A survey drone's battery hatch slides 12 mm aft to close. This part supports the fuselage skin behind the hatch's curved rear edge and gives the hatch a seat. 150 a year.

Datum: y aft from the wing's leading edge, z up from the floor.

- Opening edge, seen from the side: an arc of 110 mm radius about y -165, z 380, from z 270 up to the spine.
- Body (half width, widest line z, spine z): 87, 250, 339 at y -220; 96, 250, 352 from y -100 to -50. The upper half is elliptical.
- Skin 1.1 mm thick, glue line 0.15 mm. Hatch 1 mm thick.
- The hatch carries a foam strip, 2 mm thick when free, lying 1 to 4 mm inside the opening's edge. Squeeze it to about 1.3 mm without peeling it as the hatch slides.
- A 16 mm wide hook on the hatch passes below this part at the spine. Its top is flat, 4.6 mm below the outer surface at the spine, and slopes down by 1.4 mm over the last 4 mm to its tip.
- Air lifts the hook with about 10 N. Light rain.

The seat follows a doubly curved body and an arc at once, so I sinter it in PA12, which needs no tool, and leave it bare for bonding.

The band reaches 7 mm behind the skin for glue and 7 mm under the hatch. The seat lies 2.3 mm below the outer surface: 1 mm of hatch plus 1.3 mm of squeezed foam. Below it the wall is 1.8 mm, so the underside is 4.1 mm deep and the hook passes with 0.5 mm to spare at its middle. At the hook's edges, 8 mm out, the curved underside is 0.37 mm lower and leaves only 0.13 mm. The hook's top must stay flat all the same: air and foam lift the hatch by whatever play there is, so the foam stands at 1.43 mm here, and a top rounded to the curve would let it out to 1.8 mm. Sintered parts vary by 0.3 mm or so. A hook that comes out 0.17 mm too high still goes in: its sloping tip draws the hatch down, and the foam gives way to 1.13 mm. The other way the foam is left at 1.73 mm, hardly squeezed; such a hook needs 0.3 mm of tape on its top.

A square inner edge would catch the foam as the hatch slides aft. From 4 mm under the hatch the seat therefore falls away by 0.3 mm per millimetre. The foam meets this ramp first and is squeezed gradually. The ramp starts at about y -145 on each side. Below that the inner edge stays square, as the foam lies wholly on the seat from the start. A ramp that started at y -120 would be too short: next to it the foam would overhang the square edge by 2.3 mm of its 3 mm width before the hatch slides, and might catch. The ramp thins the inner edge to 0.9 mm, which is acceptable at 10 N.

The model, in build123d:

```python
"""Hatch bow, drawn lying down: its origin is at y -165, z 270 in the aircraft, where its own y axis rises 38 degrees toward the tail."""

import math
from functools import cache
from build123d import *

BODY_WALL = 1.1
SILL_WALL = 1.2
BOND = 0.15  # glue line between a skin and what is bonded into it
GASKET_GAP = 1.3
GASKET_BAND = (1, 4)
M3_INSERT = (4, 6)
BODY = [  # y, half width, bottom, top, height of the widest line, fullness above and below it
    (-424, 5, 251, 261, 256, 2, 2),
    (-400, 26, 232, 279, 255, 2, 2.1),
    (-330, 62, 192, 310, 252, 2, 2.25),
    (-220, 87, 160, 339, 250, 2, 2.3),
    (-100, 96, 146, 352, 250, 2, 2.3),
    (50, 95, 150, 352, 252, 2.1, 2.3),
    (150, 87, 163, 346, 255, 2.2, 2.3),
    (280, 71, 182, 333, 258, 2.2, 2.3),
    (450, 53, 199, 318, 260, 2.1, 2.2),
    (650, 41, 213, 309, 262, 2, 2.1),
    (850, 33, 229, 303, 266, 2, 2),
    (1050, 28, 243, 299, 271, 2, 2),
]
NOSE_Y = BODY[0][0]
TAIL_Y = BODY[-1][0]
SILL_UNDER, SILL_BEHIND = 5, 7  # a sill's width under the hatch and behind the skin
HATCH_Z, HATCH_BEND_Y, HATCH_R = 270, -165, 110  # the nose hatch's seam: level, then an arc up to the spine
HATCH_WALL = 1
BOW_UNDER, BOW_WALL, BOW_RAMP = 7, 1.8, 0.3  # the bow's width under the hatch, and the slope that leads the hatch's gasket onto it
HATCH_SCREW = (-305, 280)
DOWN = (Align.CENTER, Align.CENTER, Align.MAX)
SUBTRACT, INTERSECT = Mode.SUBTRACT, Mode.INTERSECT
FAR = 2000


def blend(rows, at):
    """The row at a station, on curves that pass through the given rows and never overshoot them."""
    rates = [[(v - u) / (b[0] - a[0]) for u, v in zip(a, b)] for a, b in zip(rows, rows[1:])]
    slopes = [rates[0], *([2 * p * q / (p + q) if p * q > 0 else 0 for p, q in zip(a, b)] for a, b in zip(rates, rates[1:])), rates[-1]]
    k = max(0, min(len(rows) - 2, sum(r[0] <= at for r in rows) - 1))
    h = rows[k + 1][0] - rows[k][0]
    t = (at - rows[k][0]) / h
    return [(1 + 2 * t) * (1 - t) ** 2 * a + t * (1 - t) ** 2 * h * p + t * t * (3 - 2 * t) * b + t * t * (t - 1) * h * q for a, b, p, q in zip(rows[k], rows[k + 1], slopes[k], slopes[k + 1])]


def stations(start, end, count, crowd=1.0):
    return [start + (end - start) * (k / (count - 1)) ** crowd for k in range(count)]


def hull_point(rows, y, angle, inset=0.0):
    """A point of a rounded hull, at an angle from its widest line and inset from its outside."""
    _, half, bottom, top, mid, above, below = blend(rows, y)
    lean = [math.hypot(1, b - a) for a, b in zip(blend(rows, y - 0.5), blend(rows, y + 0.5))]
    c, s = math.cos(math.radians(angle)), math.sin(math.radians(angle))
    n, high = (above, top - mid - inset * lean[3]) if s > 0 else (below, mid - bottom - inset * lean[2])
    r = (abs(c) ** n + abs(s) ** n) ** (-1 / n)
    return Vector((half - inset * lean[1]) * r * c, y, mid + high * r * s)


def hull_section(rows, y, inset=0.0):
    return Wire([Edge.make_spline([hull_point(rows, y, 15 * k - 90, inset) for k in range(24)], periodic=True, parameters=list(range(25)))])


def body_side(y, z):
    """Where the fuselage's left side lies at y and z."""
    _, half, bottom, top, mid, above, below = blend(BODY, y)
    n, high = (above, top - mid) if z > mid else (below, mid - bottom)
    return Vector(half * (1 - (abs(z - mid) / high) ** n) ** (1 / n), y, z)


def slab(x=(-FAR, FAR), y=(-FAR, FAR), z=(-FAR, FAR)):
    return Solid.make_box(x[1] - x[0], y[1] - y[0], z[1] - z[0], Plane((x[0], y[0], z[0])))


def prism(sketch, place, start, end):
    """A sketch drawn out from start to end along the z of a place."""
    return [place * Solid.extrude(Pos(0, 0, start) * face, (0, 0, end - start)) for face in sketch.faces()]


def through_side(sketch, start=-200, end=200):
    """An outline in y and z, carried along x."""
    return prism(sketch, Plane.YZ.location, start, end)


def facing(point, normal):
    return Plane(point, z_dir=normal).location


def across(place, flip="y"):
    """The place on the other side of the aircraft, for a piece that is symmetric along its own x, y or z."""
    plane = Plane(place)
    origin, x_dir, z_dir = (Vector(-v.X, v.Y, v.Z) for v in (plane.origin, plane.x_dir, plane.z_dir))
    return Plane(origin, -x_dir if flip == "x" else x_dir, -z_dir if flip == "z" else z_dir).location


def both(places, flip="y"):
    """Places on the left, then the same on the right."""
    return [*places, *(across(place, flip) for place in places)]


@cache
def body(inset=0.0):
    past = 0.3 if inset else 0
    blunt = 4 if inset > 3 else 0  # a deep layer ends short of the nose
    return Solid.make_loft([hull_section(BODY, y, inset) for y in stations(NOSE_Y - past + blunt, TAIL_Y + past, 31, 1.5)])


@cache
def body_layer(outer, inner):
    return body(outer) - body(inner)


def nose_opening(grow=0.0):
    r, z = HATCH_R + grow, HATCH_Z + HATCH_R
    with BuildSketch() as outline:
        with BuildLine():
            CenterArc((HATCH_BEND_Y, z), r, -90, 90)
            Polyline((HATCH_BEND_Y + r, z), (NOSE_Y - 30, z), (NOSE_Y - 30, z - r), (HATCH_BEND_Y, z - r))
        make_face()
    return outline.sketch


def on_side(y, z, lift=0.0):
    """On the fuselage's left side, z pointing out."""
    normal = (body_side(y + 1, z) - body_side(y - 1, z)).cross(body_side(y, z + 1) - body_side(y, z - 1)).normalized()
    return facing(body_side(y, z) + normal * lift, normal)


PAD = 0.3  # flat seats for screw heads stand this much above a curved cover
SILL_FACE = BODY_WALL + BOND
NOSE_REBATE = HATCH_WALL + GASKET_GAP
HATCH_SEATS = both([on_side(*HATCH_SCREW, 0.02)])
HATCH_BOW = Pos(0, HATCH_BEND_Y, HATCH_Z) * Rot(38, 0, 0)
INSERT_SINK = Pos(0, 0, -PAD - SILL_FACE - 0.2)  # from a screw's seat to its insert in the sill


def insert_bosses(seats):
    with BuildPart() as bosses:
        with Locations(*[seat * INSERT_SINK for seat in seats]):
            Cylinder(4.2, M3_INSERT[1] + 1, align=DOWN)
    return bosses.part


def insert_holes(seats):
    with BuildPart() as holes:
        with Locations(*[seat * INSERT_SINK for seat in seats]):
            Cylinder(M3_INSERT[0] / 2, 20)
    return holes.part


def sill(opening, seats, ends=0, rebate=0, under=SILL_UNDER, wall=SILL_WALL):
    """The ledge that is bonded behind an opening's edge; ends: how far it reaches in at front and back; rebate: the depth of a gasket's seat."""
    span = opening().bounding_box()
    with BuildSketch() as clear:
        add(opening(-under))
        if ends:
            with Locations((span.center().X, span.center().Y)):
                Rectangle(span.size.X - 2 * ends, 400, mode=INTERSECT)
        else:
            with Locations((seats[0].position.Y, seats[0].position.Z - 3)):
                Circle(9, mode=SUBTRACT)
    with BuildPart() as ledge:
        add(body_layer(SILL_FACE, (rebate or SILL_FACE) + wall))
        add(through_side(opening(SILL_BEHIND)), mode=INTERSECT)
        add(through_side(clear.sketch), mode=SUBTRACT)
        if rebate:
            with BuildPart(mode=SUBTRACT):
                add(body_layer(0, rebate))
                add(through_side(opening(0.3)), mode=INTERSECT)
                with Locations(*seats):  # pads for the hatch's screws, at y -305: they are cut off from this part
                    Cylinder(4, 12, mode=SUBTRACT)
        add(insert_bosses(seats))
        add(insert_holes(seats), mode=SUBTRACT)
    return ledge.part


def bow_point(angle, under, depth):
    """At an angle from the widest line, this far under the hatch from its rear seam, and this deep."""
    y = HATCH_BEND_Y
    for _ in range(4):
        y = HATCH_BEND_Y + math.sqrt((HATCH_R - under) ** 2 - (HATCH_Z + HATCH_R - hull_point(BODY, y, angle, depth).Z) ** 2)
    return hull_point(BODY, y, angle, depth)


start, end = GASKET_BAND[1] - 1, BOW_UNDER + 1
high, low = (NOSE_REBATE + BOW_RAMP * (under - GASKET_BAND[1]) for under in (start, end))
angles = (17.5, 18.5, 20, *stations(22, 158, 18), 160, 161.5, 162.5)  # from y -145 over the spine to y -145; closer at the ends, where the edge runs nearly level
ramp = Solid.make_loft([Wire.make_polygon([bow_point(angle, *corner) for corner in ((start, high), (end, low), (end, high))]) for angle in angles])
with BuildPart() as bow:  # the sill behind the hatch, drawn lying down
    add(HATCH_BOW.inverse() * (sill(nose_opening, HATCH_SEATS, 0, NOSE_REBATE, BOW_UNDER, BOW_WALL) & slab(y=(HATCH_BEND_Y, 0))))
    add(HATCH_BOW.inverse() * ramp, mode=SUBTRACT)

result = bow.part
```
